Two rotary switches on a camera are worked from outside its watertight housing, each through a turning shaft. This part sits on the shaft's inner end and moves the switch's tab. It must also stop the swing, so that a strong hand cannot break the camera. 600 a year, two in each housing.

Bearings run anticlockwise from the shaft's flat, seen from outside, with the switch at its first end. The tab is up to 3 mm wide, lies 20 to 26 mm from the axis at 295°, and travels 16° anticlockwise. It arrives along the shaft's direction as the camera and housing come together. A fixed stop pin 4 mm thick stands 9.5 mm from the axis at 228°.

The shaft is 5.95 mm thick. Its flat is 2 mm from the axis and 6.5 mm long. A finger can put 270 N mm into it. Dry inside.

Both jobs fit in one flat outline, so the arm is milled from 6061 aluminium, 6 mm thick to suit the 6.5 mm flat, and anodised.

An 8 mm wide arm points at 295° and ends in a slot 3.5 mm wide, from 18 mm out to the tip. The slot goes right through the thickness, for the tab to enter along the shaft.

A short fork at 220° straddles the stop pin. For 8° each way at 9.5 mm, each side needs 9.5 × sin 8° = 1.3 mm beyond the pin's radius, which makes the fork's gap 6.6 mm. At the stop, 270 N mm becomes 28 N on one prong. The prong is 2.4 mm thick and loaded 2.7 mm from its root, so it sees about 13 MPa.

The slots' inside corners have a 1.6 mm radius for a 3 mm cutter. In a tab's slot that started at 20 mm, where the tab begins, they would leave 3 mm of width only from 20.7 mm out, so a square 3 mm tab would foul them by 0.7 mm and could not enter. This slot therefore starts at 18 mm, which gives it its full width from 19.6 mm. An M3 set screw through the 12 mm hub bears on the flat.

The part in CadQuery (millimetres):

```python
"""Switch arm. Its slot takes the tab of the camera's switch, and its fork straddles the stop pin."""

from math import radians, sin
import cadquery as cq

HUB_R = 6
ARM_T = 6
SWITCHES = {"selector": (295, 220, 1)}
SWITCH_SWING = 16
SWITCH_ARM = 26
STOP_R = 9.5
STOP_D = 4


def panel(x0, y0, x1, y1, r, angle, edges="|Z"):
    return (
        cq.Workplane("XY")
        .box(x1 - x0, y1 - y0, ARM_T)
        .edges(edges)
        .fillet(r)
        .translate(((x0 + x1) / 2, (y0 + y1) / 2, 0))
        .rotate((0, 0, 0), (0, 0, 1), angle)
    )


def shaft_hole(body, top, set_screw):
    """The hole for a control shaft, and the M3 thread for the screw on its flat."""
    shaft = cq.Workplane("XY", origin=(0, 0, top - 20)).circle(6 / 2).extrude(20)
    screw = cq.Workplane("YZ", origin=(2, 0, set_screw)).circle(3 / 2).extrude(18)
    return body.cut(shaft).cut(screw)


angle, fork, _ = SWITCHES["selector"]
gap, end = STOP_D / 2 + STOP_R * sin(radians(SWITCH_SWING / 2)), SWITCH_ARM

arm = (
    cq.Workplane("XY")
    .circle(HUB_R)
    .extrude(ARM_T / 2, both=True)
    .union(panel(0, -4, end, 4, 1, angle, "|Z and >X"))
    .cut(panel(end - 8, -1.75, end + 5, 1.75, 1.6, angle))  # starts 2 short of the tab, to keep its corners clear
    .union(panel(0, -gap - 2.4, STOP_R + 2, gap + 2.4, 0.8, fork, "|Z and >X"))
    .cut(panel(STOP_R - 2.8, -gap, STOP_R + 6, gap, 1.6, fork))
)
arm = shaft_hole(arm, 10, 0)

result = arm
```
